- A door over two openings in the side of a machine's front housing, behind which are valves, wiring and the moving arms of the sealing jaws. It is opened by hand for service.
- Datum: the vertical hinge axis, 6 mm in front of the wall; heights are from the floor.
- Openings: 20 to 190 mm from the axis, at heights of 637 to 1,062 and 1,102 to 1,610 mm.
- Hinge barrels, 11 mm across and 30 mm long, have their lower ends at 740 and 1,500 mm. The fixed pins under them are 12 mm across.
- A lip seal, 9 mm wide and 4.5 mm thick when free, runs round the edge and is squeezed to 4 mm. It pushes back with 40 N in all.
- Quarter-turn catches with M8 x 0.75 bodies, which screw into the door, grip behind the openings' outer edge and reach 17 mm.
- A steel flag, 30 x 14 mm and 10 mm thick, is welded to the door's inside, 160 mm from the axis at a height of 1,365 mm. It works a guard switch that stops the machine when the door is opened.
- Damp hall, painted surroundings. 12 a year.

The seal sets the outline. It must lie on the wall round both openings, so the plate runs from 5 to 199 mm off the hinge axis and from 627 to 1,618 mm in height.

It also sets the thickness. The seal's 40 N is spread over some 2,360 mm of edge, 0.017 N/mm. Between catches 360 mm apart, this would bow a 30 mm strip of 3 mm plate 0.26 mm, half the seal's squeeze; at 1.5 mm thick, 2 mm. The hinge side spans 760 mm, so its sealing is to be tested.

I use a flat laser-cut plate of 3 mm S235, without folded edges. It weighs about 4.5 kg. Three holes for the catches, drawn at 8 mm, are to be cut at 7.25 mm and tapped M8 x 0.75, as their threads hold the door against the seal. They stand 183 mm from the axis, at 765, 1,125 and 1,480 mm, so their tongues reach behind the wall at 190 mm. Two notches, 2 mm deep and 45 mm high, clear the fixed hinge pins.

CAD program (FreeCAD, mm):

```python
"""Side door."""

import FreeCAD as App
import Part
from FreeCAD import Vector

HINGE_D = 12
HINGE_LONG = 30
BARREL = 5
DOOR_Z = (627, 1618)
DOOR_WIDE = 194
DOOR_THICK = 3
SEAL_SHUT = 4
DOOR_HINGES, DOOR_LATCHES, CATCH_X = (740, 1500), (765, 1125, 1480), 183


def block(x0, x1, y0, y1, z0, z1):
    return Part.makeBox(x1 - x0, y1 - y0, z1 - z0, Vector(x0, y0, z0))


DOOR_SKIN = (HINGE_D / 2 - SEAL_SHUT - DOOR_THICK, HINGE_D / 2 - SEAL_SHUT)

door = block(BARREL, BARREL + DOOR_WIDE, *DOOR_SKIN, *DOOR_Z)
notches = [block(0, BARREL + 2, *DOOR_SKIN, z - HINGE_LONG - 15, z) for z in DOOR_HINGES]
holes = [
    Part.makeCylinder(8 / 2, DOOR_THICK, Vector(CATCH_X, DOOR_SKIN[0], z), Vector(0, 1, 0))
    for z in DOOR_LATCHES
]

result = door.cut(notches + holes)
Part.show(result)
```
